This level plate joins a reception robot's wheelbase to its 20 kg torso and passes on a 55 N push at the head, 860 mm higher. From the axle's middle (x across, y back, mm), posts end below it in M6 threads at (±88,−45) and (±152,103), and wheel guides in M5 at (±113,±42), each up to 0.8 off. Screws enter it for the torso, M5 at (±113,−72) and (±113,95); for two electrical units, M4 at (±45,34) and (±45,106); for a tray, M4 at (±48,−58); for cover lugs, M4 at (±209,−37) and (±209,34); and for floor sensors, M3 at (75.6,−71.6), (70.6,−58.5), (19,−78), (19,−64), (−40.1,−85.2) and (−35.1,−72.1). Their beams start 12 above it at (0,−84) and (±60,−84), dip 22° and fan out 21°. Looms descend at (±48,−18), and at the rear edge at (±79,155) and (74,170). The front cover's inside passes (0,−205), (144,−190), (198,−152) and (219,−111); the covers' side ribs start at (±229,0). Yearly: 600.

Nearly everything screws into this plate, so thickness follows the threads: 5 mm gives M5 a full diameter of engagement. In aluminium 5052 it weighs about a third of a steel one. It is laser cut flat, then drilled and tapped in a jig.

The push makes 55 × 0.86 = 47 N m. Posts 148 mm apart along the robot take it as 320 N, shared by two.

- Guide holes are 6.6 mm round M5 screws, so each shaft is clamped where it stands and isn't pulled aside.
- The beams cross the plate 28 to 42 mm ahead of their lenses. One window, 196 × 44 mm, clears all three.
- Two 56 × 52 mm windows with 12 mm corners pass the looms. A recess in the rear edge, 176 mm wide and 26 mm deep, passes those at the rear.
- The front edge follows the cover in straight chords, 1 to 3 mm behind it, so a knocked cover finds support.

Two side openings of 64 × 120 mm and two 64 mm holes complete the outline.

The model, in FreeCAD:

```python
"""Deck. x and y run from the axle's middle, z up from the floor."""

import math
import FreeCAD as App
import Part
from FreeCAD import Vector

WALL = 3
SEAM_DRAFT = 2
FRONT = [(147, 241, 219, 14, 174, 32, 112), (240, 241, 202, 14, 169, 30, 114), (280, 237, 193, 12.5, 167, 28, 94), (322, 224, 181.5, 9, 166, 26, 72),
         (364, 210, 171.2, 5.5, 165, 25, 56), (410, 200, 163, 5, 164, 24, 52), (495, 188, 148, 5, 162, 22, 50), (569, 179, 135, 5, 160, 21, 48),
         (642, 156, 122.1, 5, 155, 20, 44), (733, 155.5, 106, 5, 153, 20, 38), (835, 152, 88, 5, 149, 20, 32), (937, 150, 70, 5, 147, 20, 28)]
BACK = [(147, 241, 226, 18, 166, 44, 104), (240, 241, 212, 18, 162, 44, 98), (280, 237, 202, 17, 158, 43, 80), (322, 224, 188, 16, 154, 42, 64),
        (364, 210, 176.5, 15, 149, 41, 58), (410, 200, 170, 14, 145, 40, 54), (495, 188, 158, 14, 142, 38, 50), (569, 179, 147.6, 14, 141, 37, 46),
        (642, 156, 137.3, 14, 141, 36, 42), (733, 155.5, 124.5, 14, 141, 36, 38), (835, 152, 110.2, 14, 141, 36, 32), (937, 150, 95.9, 14, 141, 36, 26)]
LUG = (20, 12, 34)
LUG_HOLE = 26
BOND = 0.22
CARRIER_X = 113
GUIDE_Y = 42
GUIDE_TOP_HOLE = 6.6
FLOOR_SENSORS = [(60, -84, 21), (0, -84, 0), (-60, -84, -21)]  # x, y and bearing of each lens, on the deck
FLOOR_FOOT_HOLES = [(19, 6), (19, 20)]
POSTS = [(s * x, y) for x, y in ((88, -45), (152, 103)) for s in (1, -1)]
DECK_Z, DECK_T = 200, 5
DECK_TOP = DECK_Z + DECK_T
DECK_NOSE_X, DECK_NOSE_GAP = (35, 100, 145, 175, 200, 222), 1.2  # its nose backs the front shell
DECK_HALF = [(228, -45), (228, 45), (172, 150), (104, 172), (88, 146)]
BEAM_WINDOW, BEAM_WINDOW_Y = (196, 44, 12), -121
DECK_WINDOWS, DECK_WINDOW = [(s * 48, -18) for s in (1, -1)], (56, 52, 12)
TRAY_SCREWS = [(s * 48, -58) for s in (1, -1)]
CONTACTOR_AT, FUSE_AT, UNIT_SCREW_Y = (45, 70), (-45, 70), 36
FOOT_SCREWS = [(s * CARRIER_X, y) for s in (1, -1) for y in (-72, 95)]
CLEAR = {3: 3.4, 4: 4.5, 5: 5.5, 6: 6.6}
SIDES = (1, -1)  # the robot's left and right


def both_sides(half):
    return [*half, *((-x, y) for x, y in reversed(half))]


def circles(points, diameter):
    """Cutters for round holes through the deck."""
    return [Part.makeCylinder(diameter / 2, DECK_T, Vector(x, y, DECK_Z)) for x, y in points]


def rounded_plate(points, radius):
    """A plate as thick as the deck, with every corner of its outline rounded."""
    corners = [Vector(x, y, DECK_Z) for x, y in points]
    arcs = []
    for i, corner in enumerate(corners):
        back = (corners[i - 1] - corner).normalize()
        ahead = (corners[(i + 1) % len(corners)] - corner).normalize()
        half_angle = back.getAngle(ahead) / 2
        reach = radius / math.tan(half_angle)
        middle = (back + ahead).normalize() * (radius / math.sin(half_angle) - radius)
        arcs.append((corner + back * reach, corner + middle, corner + ahead * reach))
    edges = []
    for i, (start, middle, end) in enumerate(arcs):
        edges.append(Part.Arc(start, middle, end).toShape())
        edges.append(Part.LineSegment(end, arcs[(i + 1) % len(arcs)][0]).toShape())
    return Part.Face(Part.Wire(edges)).extrude(Vector(0, 0, DECK_T))


def windows(points, width, height, radius):
    """Cutters for rounded windows, centred on the points."""
    w, h = width / 2, height / 2
    return [rounded_plate([(x - w, y - h), (x + w, y - h), (x + w, y + h), (x - w, y + h)], radius) for x, y in points]


def row_at(rows, z):
    """The sizes at height z: straight from row to row, and blended round each row."""
    blend = min(b[0] - a[0] for a, b in zip(rows, rows[1:])) / 4
    slopes = [[(v - u) / (b[0] - a[0]) for u, v in zip(a, b)] for a, b in zip(rows, rows[1:])]
    sizes = [v + s * (z - rows[0][0]) for v, s in zip(rows[0], slopes[0])]
    for row, below, above in zip(rows[1:], slopes, slopes[1:]):
        past = blend * math.log1p(math.exp((z - row[0]) / blend))
        sizes = [v + (q - p) * past for v, p, q in zip(sizes, below, above)]
    return sizes


def skin_point(rows, side, u, z):
    """A point of the front (side -1) or back (1). u runs from the middle (0) over the corner (1 to 2) to the seam (3)."""
    _, half, depth, crown, corner_x, corner, full = row_at(rows, z)
    nose, seam = Vector(0, depth + crown, 0), Vector(half, 0, 0)
    tip = Vector(corner_x, nose.y - 2 * crown * corner_x / (corner_x - corner), 0)
    flank = Vector(half - full * math.tan(math.radians(SEAM_DRAFT)), full, 0)
    a, b = tip + (nose - tip) * (corner / corner_x), tip + (flank - tip).normalize() * corner
    k = min(int(abs(u)), 2)
    p, q, r = [(Vector(-a.x, a.y, 0), nose, a), (a, tip, b), (b, flank, seam)][k]
    t = abs(u) - k if k else (abs(u) + 1) / 2
    at = p * (1 - t) ** 2 + q * (2 * t * (1 - t)) + r * (t * t)
    return Vector(math.copysign(at.x, u), side * at.y, z)


def skin_normal(rows, side, u, z):
    across = skin_point(rows, side, min(u + 0.01, 3), z) - skin_point(rows, side, max(u - 0.01, -3), z)
    up = skin_point(rows, side, u, z + 2) - skin_point(rows, side, u, z - 2)
    return across.cross(up).normalize() * -side


def skin_at(rows, side, x, z, depth=0):
    """The point of the skin at x and z, or depth under it, and the direction out of the skin there."""
    low, high = -3, 3
    for _ in range(30):
        u = (low + high) / 2
        low, high = (u, high) if skin_point(rows, side, u, z).x < x else (low, u)
    out = skin_normal(rows, side, u, z)
    return skin_point(rows, side, u, z) - out * depth, out


def lug_at(rows, side, x, z):
    """The foot of a lug that stands level on the inside of a shell, and its direction inward."""
    at, out = skin_at(rows, side, x, z, WALL + BOND)
    return Vector(at.x, at.y, z), Vector(-out.x, -out.y, 0).normalize()


DECK_LUGS, DECK_BLOCKS = ([lug_at(rows, side, s * 238, DECK_Z - LUG[1] / 2) for s in SIDES] for rows, side in ((FRONT, -1), (BACK, 1)))


def lug_holes(lugs):
    return [tuple(at + inward * LUG_HOLE)[:2] for at, inward in lugs]


GUIDES = [(s * CARRIER_X, y * GUIDE_Y) for s in SIDES for y in (-1, 1)]
FLOOR_MOUNTS = [App.Placement(Vector(x, y, DECK_TOP), App.Rotation(Vector(0, 0, 1), bearing)) for x, y, bearing in FLOOR_SENSORS]
FLOOR_FOOT_SCREWS = [tuple(mount.multVec(Vector(x, y, 0)))[:2] for mount in FLOOR_MOUNTS for x, y in FLOOR_FOOT_HOLES]
UNIT_SCREWS = [(x, y + s * UNIT_SCREW_Y) for x, y in (CONTACTOR_AT, FUSE_AT) for s in SIDES]

nose = [tuple(skin_at(FRONT, -1, x, DECK_TOP, WALL + DECK_NOSE_GAP)[0])[:2] for x in DECK_NOSE_X]
deck = rounded_plate(both_sides(nose + DECK_HALF), 12)
deck = deck.cut([
    *windows(DECK_WINDOWS, *DECK_WINDOW),
    *windows([(0, BEAM_WINDOW_Y)], *BEAM_WINDOW),
    *windows([(s * 162, 0) for s in SIDES], 64, 120, 20),
    *circles([(s * 154, -116) for s in SIDES], 64),
    *circles(POSTS, CLEAR[6]),
    *circles(GUIDES, GUIDE_TOP_HOLE),
    *circles(FOOT_SCREWS, 5),
    *circles([*TRAY_SCREWS, *UNIT_SCREWS, *lug_holes(DECK_LUGS + DECK_BLOCKS)], 4),
    *circles(FLOOR_FOOT_SCREWS, 3),
])

result = deck
Part.show(result)
```
